Two upright frame plates of a model helicopter, 2 mm thick with inner faces 52 mm apart, need cross members that keep them parallel and carry what hangs between them. Each plate has one 3.2 mm hole on the member's axis for an M3 screw or stud, which reaches 6 mm past the plate. A landing leg lies against the member's underside or a battery tray on its top; these faces are 4 mm below and above the axis, and have 3.2 mm holes 11 mm either side of the middle. In a heavy landing a leg pushes up with 150 N and levers on its two screws with about 355 N each. We need 1,600 a year.

The bar is a sawn length of 8 x 8 mm 6061-T6, 52 mm long. The seats 4 mm above and below the axis fix its height. The same 8 mm in width leaves 2.5 mm of metal on each side of an M3 thread, and lets us use square stock with no milling of the long faces.

Each end has an M3 thread 7 mm deep, for the 6 mm of screw that comes through the plate. Two more M3 threads run right through, 11 mm either side of the middle, so a leg can be screwed on from below or a tray from above and one piece serves both places. The end holes, with their drill points, stop nearly 5 mm short of the cross holes.

At 355 N an M3 screw of 5 mm² sees about 70 MPa, so the threads decide nothing further. The square ends must be cut true, because they set the distance between the plates.

The part in CadQuery (millimetres):

```python
"""Long bar."""

import cadquery as cq

SIDES = (1, -1)  # right, left
PITCH = {2: 0.4, 2.5: 0.45, 3: 0.5, 4: 0.7, 5: 0.8}  # metric coarse threads
PLATE = 2  # frame plates

UPPER_IN = 24  # half the gap between another pair of frame plates, which lap inside this bar's plates
LOWER_IN = UPPER_IN + PLATE  # half the gap between the plates that this bar joins
BOW_SCREW_Y = 11
LONG_BAR = (8, 8)


def end_hole(half_length, d=3, depth=7):
    """M3 thread in the right end; threads stand at their major diameter, and a blind hole ends in the drill's point."""
    pilot = d - PITCH[d]
    pilot_depth = depth + 2 * PITCH[d]
    return (
        cq.Workplane("XY")
        .polyline([
            (0, half_length),
            (d / 2, half_length),
            (d / 2, half_length - depth),
            (pilot / 2, half_length - depth),
            (pilot / 2, half_length - pilot_depth),
            (0, half_length - pilot_depth - 0.3 * pilot),
        ])
        .close()
        .revolve(360, (0, 0, 0), (0, 1, 0))
    )


size = LONG_BAR
half_length = LOWER_IN
hole = end_hole(half_length)

bar = (
    cq.Workplane("XY")
    .box(size[0], 2 * half_length, size[1])
    .faces(">Z")
    .workplane()
    .pushPoints([(0, side * BOW_SCREW_Y) for side in SIDES])
    .hole(3)
    .cut(hole)
    .cut(hole.mirror("XZ"))
)

result = bar
```
